- What it does: one of two folding blades on a quadcopter rotor that turns anticlockwise, seen from above.
- Datum: the blade's pivot, 5 mm from the rotor's axis; z = 0 on the motor's flat top, which is 20 mm across.
- Pivot: a fixed upright post, 3.6 mm in diameter. The gap between the motor's top and the hub plate is 2.55 mm. The blade must swing freely, as spin throws it open.
- Thrust of the two blades together: 0.76 N hovering at 9,300 rpm, 1.7 N at most. Top speed: 14,000 rpm.
- Tip circle: at most 70 mm in radius, so that the folded craft fits its bag.
- Blades hit grass and twigs, and users replace them.
- 200,000 a year.

Blades get knocked, so I choose PA6, which bends before it breaks, and mould it to final shape.

The blade is 58 mm long, for a tip radius of 63 mm. In hover the air comes down at √(0.76 / (2 × 1.2 × 0.01247)) = 5 m/s. At the tip, moving at 61 m/s, that is an inflow of 4.7°, so the pitch there is 8°. Further in the blade moves more slowly, and the pitch rises to 17° at 19 mm. The chord is widest, 16 mm, at 28 mm.

Thickness falls from 2 mm at the root to 0.8 at the tip. The mean line rises with the twist, so the trailing edge stays above the level of the motor's top.

The eye is 6.2 mm across and 2.3 high, with a 3.85 mm hole: 0.25 mm of play both ways. At 14,000 rpm some 0.7 g pulls with about 0.0007 × 0.032 × 1,466² = 48 N. The eye's two walls, 5.4 mm², see 9 MPa.

The model, in CadQuery:

```python
"""Anticlockwise blade."""

import math
import cadquery as cq

RUNNING = 0.25
POST_D = 3.6
EYE_D = 6.2
EYE_H = 2.3
BLADE = [(1.5, 4.6, 0, 0, 2), (6, 5.4, 0, 2, 1.9), (12, 10.5, -0.5, 15, 1.5), (19, 15, -1, 17, 1.3), (28, 16, -1, 14, 1.15),
         (39, 14, -1, 11.5, 1), (49.5, 10.8, -1.5, 9.5, 0.9), (55, 7.6, -2.2, 8.5, 0.85), (58, 3.6, -3, 8, 0.8)]  # x, chord, sweep, pitch, thickness
BLADE_EDGE = 0.5
BLADE_CAMBER = 0.045


def polar(radius, degrees):
    return radius * math.cos(math.radians(degrees)), radius * math.sin(math.radians(degrees))


def blade_line(x, chord, sweep, pitch):
    """Trailing edge, middle and leading edge of the mean line at one station."""
    (dy, dz), camber = polar(chord / 2, pitch), BLADE_CAMBER * chord * min(0.2 + pitch / 8, 1)
    z = max((RUNNING + EYE_H) / 2 + 0.02 * max(x - 6, 0), dz + 0.6)
    return (sweep - dy, z - dz), (sweep, z + camber), (sweep + dy, z + dz)


def make_blade_ccw():
    sections = []
    for x, chord, sweep, pitch, thickness in BLADE:
        (tail_y, tail_z), (middle_y, middle_z), (lead_y, lead_z) = blade_line(x, chord, sweep, pitch)
        body, edge = thickness / 2, max(BLADE_EDGE, thickness - chord / 6) / 2
        section = (
            cq.Workplane("YZ", origin=(x, 0, 0))
            .moveTo(tail_y, tail_z + edge)
            .threePointArc((middle_y, middle_z + body), (lead_y, lead_z + edge))
            .lineTo(lead_y, lead_z - edge)
            .threePointArc((middle_y, middle_z - body), (tail_y, tail_z - edge))
            .close()
        )
        sections.append(section.val())

    eye = cq.Workplane("XY", origin=(0, 0, RUNNING / 2)).circle(EYE_D / 2).extrude(EYE_H)
    bore = cq.Workplane("XY", origin=(0, 0, -1)).circle((POST_D + RUNNING) / 2).extrude(5)
    return cq.Workplane(obj=cq.Solid.makeLoft(sections)).union(eye).cut(bore)


result = make_blade_ccw()
```
